The seat of a power wheelchair rides on a telescopic column, and nothing but two opposite keys stops it from turning. Design the key.

Distances are from the column's axis. The inner tube is 45 in diameter and slides 200 mm up and down. In each side it has an upright slot, 10.1 wide and 223 long, with corners of 2.6 at its ends and its floor at 18.5. The fixed outer parts have a reamed hole of 25, square to the axis, that ends at 37.5. An M5 set screw crosses the hole's edge at 29.

A person leaning sideways on the raised footplate with 200 N, 780 mm out, twists the column with 156 N m. If the end switches fail, the slots' ends run against the keys, and the lift pushes with 3.5 kN on the pair. The contact is greased. The keys must come out from the side for service. 6,000 a year.

A flat-sided tongue is needed in the slot, because a round pin would touch it along a line and wear. The rest can be a round plug, which suits a reamed hole. So the key is turned from C45 bar, its tongue is milled, and it is blackened.

The tongue is 10 wide and 23 high and reaches in to 18.7, 0.2 short of the slot's floor. Each key takes 156 / (2 x 0.0203) = 3.8 kN on a flank of 17.8 x 3.2, or 67 MPa. The 0.1 mm of play lets the raised footplate move by about 4 mm.

As an end stop each tongue takes 1.75 kN on its 10 x 23 root, 8 MPa in shear.

The plug measures 24.97. A groove 5.2 wide and 1 deep at 29 takes the set screw's tip, which holds the key in and leaves no burr on the fitted surface. An M5 thread in the outer face is there to draw it out.

The model, in CadQuery:

```python
"""Column key."""

import cadquery as cq

PITCH = {3: 0.5, 4: 0.7, 5: 0.8, 6: 1, 8: 1.25, 10: 1.5, 14: 1.5}
CORE = {3: 2.5, 4: 3.3, 5: 4.2, 6: 5, 8: 6.8, 10: 8.5}
DRILL_POINT = 0.3  # height of a 118 degree point, in diameters
INNER_TUBE = (45, 6)
KEY_D, KEY_TONGUE, KEY_SLOT, KEY_COLLAR = 25, (10, 23, 2.6), (10.1, 4), (75, 38)  # width, length, corner; width, depth; outside, height
KEY_SCREW_R = 29
KEY_GROOVE = (5.2, 1)


def turned(profile):
    """Revolves corners (radius, z) about the z axis."""
    return cq.Workplane("XZ").polyline(profile).close().revolve(360, (0, 0), (0, 1))


def tapped(d, top, depth):
    """Blind threads, drilled three pitches deeper."""
    core, bottom = CORE[d], top - depth - 3 * PITCH[d]
    return turned([
        (0, top), (d / 2, top), (d / 2, top - depth), (core / 2, top - depth),
        (core / 2, bottom), (0, bottom - DRILL_POINT * core),
    ])


def make_column_key():
    """A plug whose flat-sided tongue runs in the inner tube's slot; z is the distance from the column's axis, x is up."""
    (wide, long, corner), (groove, deep), r = KEY_TONGUE, KEY_GROOVE, KEY_D / 2 - 0.015
    face, end, tip = INNER_TUBE[0] / 2 + 0.2, KEY_COLLAR[0] / 2, INNER_TUBE[0] / 2 - KEY_SLOT[1] + 0.2
    near, far = KEY_SCREW_R - groove / 2, KEY_SCREW_R + groove / 2
    plug = turned([
        (0, face), (r, face), (r, near), (r - deep, near), (r - deep, far),
        (r, far), (r, end - 0.5), (r - 0.5, end), (0, end),
    ])
    tongue = (
        cq.Workplane("XY", origin=(0, 0, tip))
        .rect(long, wide)
        .extrude(face - tip)
        .edges("|Z")
        .fillet(corner)
    )
    return plug.union(tongue).cut(tapped(5, end, 8))  # to draw it out


result = make_column_key()
```
